A belt frame rises 25 mm between a loader's rollers to shift a door sideways. Two cross members, each on its own air cylinder, carry the frame's side arms.

Datum: the middle of the cylinder's top plate, at its upper face, with the frame down.

- The plate is 118 × 44 mm, with two M8 threads, 45 mm to either side along the member, 12 mm deep.
- The side arms' faces stand 220 mm to each side. Their undersides are level with the datum.
- A fixed roller crosses above the middle, underside 68 mm up. The frame's 25 mm rise comes off that.
- On one of the two, a gearbox lug stands on top, 97 mm from the middle, and pushes with 500 N vertically.
- Load: up to 780 N from the cylinder if the frame jams.
- Yearly need: 60.

Height decides this one. Under the roller there is 68 mm, and 25 mm of that is stroke, which leaves 43 mm. A 40 mm square tube passes with 3 mm to spare.

Long screws through both walls would crush the tube, so the M8 screws sit inside. A 14 mm hole in the top wall lets the head through, and a 9 mm hole in the bottom wall takes the shank. An M8 × 12 screw then has 9 mm of thread in the plate.

The tube is S235 with a 3 mm wall, sawn to 440 mm and welded between the arms. A jammed frame puts 390 N on each end, 175 mm from the screws: 68 N m. Less the holes, the section has 3,300 mm³, so it sees 21 MPa. The lug adds at most 500 N × 52 mm = 26 N m.

The part in OpenSCAD (millimetres):

```openscad
// Pop tube. X runs along it and Z up; the origin is the middle of the tube, 20 above the datum on the cylinder's plate.

$fn = 96;

CLEAR = 9;    // M8
ACCESS = 14;  // passes a socket screw's head
POP_BOLTS = 90;
ARM = [40, 100, 3];
ARM_X = 240;
ARM_IN = ARM_X - ARM[0] / 2;
POP_TUBE = [40, 40, 3];
eps = 0.1;

module rounded(wide, high, r) {
    offset(r = r)
        square([wide - 2 * r, high - 2 * r], center = true);
}

module tube(section, length) {
    wide = section[0];
    high = section[1];
    wall = section[2];
    rotate([90, 0, 90])
        linear_extrude(height = length, center = true)
            difference() {
                rounded(wide, high, 2 * wall);
                rounded(wide - 2 * wall, high - 2 * wall, wall);
            }
}

// For screws whose heads lie inside a tube, so that they can't crush it: they pass the wall below, and go in through the one above.
module reached() {
    reach = POP_TUBE[1] / 2 + eps;
    translate([0, 0, -reach])
        cylinder(d = CLEAR, h = reach);
    cylinder(d = ACCESS, h = reach);
}

difference() {
    tube(POP_TUBE, 2 * ARM_IN);
    for (x = [-POP_BOLTS / 2, POP_BOLTS / 2])
        translate([x, 0, 0])
            reached();
}
```
